The floor and nose of a small tracked robot's sealed hull. It closes the space between two side walls and carries equipment inside. Measure forward from the rear wall's outside and up from the hull's underside.

- The side walls' inner faces are 324 mm apart. Their lower edge runs level to 573.7 mm, rises to 101 mm high at 632 mm, then stands upright to the deck's underside at 216 mm.
- The rear wall turns under the hull and ends 40 mm forward.
- All are steel; two battery channels cross it at 362 and 548 mm.
- M5 studs pressed into 5 mm holes: 30 mm either side of centre at 150, 232 and 326 mm; on the centre line at 120 and 320 mm.
- The studs hold an electronics tray and a 150 W brake resistor that must lose its heat here.
- Stones strike it from below.
- 100 a year.

The walls set the outline, so what remains is how to fill it. Three plates would need two more welds across the nose, just where stones hit and water gets in. One sheet of 2 mm S235, folded twice, has none.

The folds are 60 degrees at the floor's front edge and 30 degrees at the crease, both with a 2 mm inside radius. The outer face follows the walls' edges, and the full 324 mm width leaves a straight seam down each side for welding. The rear edge is square and butts against the rear wall's return at 40 mm.

Steel suits the resistor less well than aluminium would. The resistor lies flat on the sheet, which spreads its heat some 90 mm around it and gives it up to the air below: about 0.08 m² at 12 W/m²K, or 1 W for each degree. That serves for braking in bursts. A steady 150 W would make the floor there some 150 degrees hotter than the air, so the resistor's mean power must be held to 50 W, for a rise of about 50 degrees.

The eight 5 mm stud holes are cut with the outline, so the tray's supports need no marking out. All of them lie in the flat floor, well clear of the folds.

The model, in CadQuery:

```python
"""Belly. y runs forward from the rear wall's outside; z runs up from the ground, so the hull's underside is at z = 74."""

import math
import cadquery as cq


def grid(xs, ys):
    return [(x, y) for x in xs for y in ys]


def pair(spacing, middle=0):
    return (middle + spacing / 2, middle - spacing / 2)


sheet, bend_r = 2, 2
wall_t, deck_t = 3, 4
hull_w, hull_l = 330, 632
belly_z, hull_h = 74, 220
nose_h, nose_angle = 101, 30
rear_return = 40  # the rear wall's share of the belly
wall_x = hull_w / 2
inner_x = wall_x - wall_t
floor_z = belly_z + sheet
deck_z = belly_z + hull_h
wall_z = deck_z - deck_t
belly_l = hull_l - nose_h * math.tan(math.radians(nose_angle))
belly_line = [(rear_return, belly_z), (belly_l, belly_z), (hull_l, belly_z + nose_h), (hull_l, wall_z)]
pillars = grid(pair(60), (150, 232)) + grid(pair(60), [326])
dump_y = 220
dump_ears = grid([0], pair(200))
floor_studs = pillars + [(x, dump_y + y) for x, y in dump_ears]

# the sheet's inside face, with its bends still sharp
inside_line = [
    (rear_return, floor_z),
    (belly_l - sheet * math.tan(math.radians((90 - nose_angle) / 2)), floor_z),
    (hull_l - sheet, belly_z + nose_h + sheet * math.tan(math.radians(nose_angle / 2))),
    (hull_l - sheet, wall_z),
]


def bends(line):
    """Selects the edges across the sheet at the line's two bends."""
    first, second = [cq.selectors.NearestToPointSelector((0, y, z)) for y, z in line[1:3]]
    return first + second


belly = (
    cq.Workplane("YZ", origin=(-inner_x, 0, 0))
    .polyline(belly_line + inside_line[::-1])
    .close()
    .extrude(2 * inner_x)
    .edges(bends(belly_line))
    .fillet(bend_r + sheet)
    .edges(bends(inside_line))
    .fillet(bend_r)
)

stud_holes = (
    cq.Workplane("XY", origin=(0, 0, belly_z))
    .pushPoints(floor_studs)
    .circle(5 / 2)
    .extrude(sheet)
)

result = belly.cut(stud_holes)
```
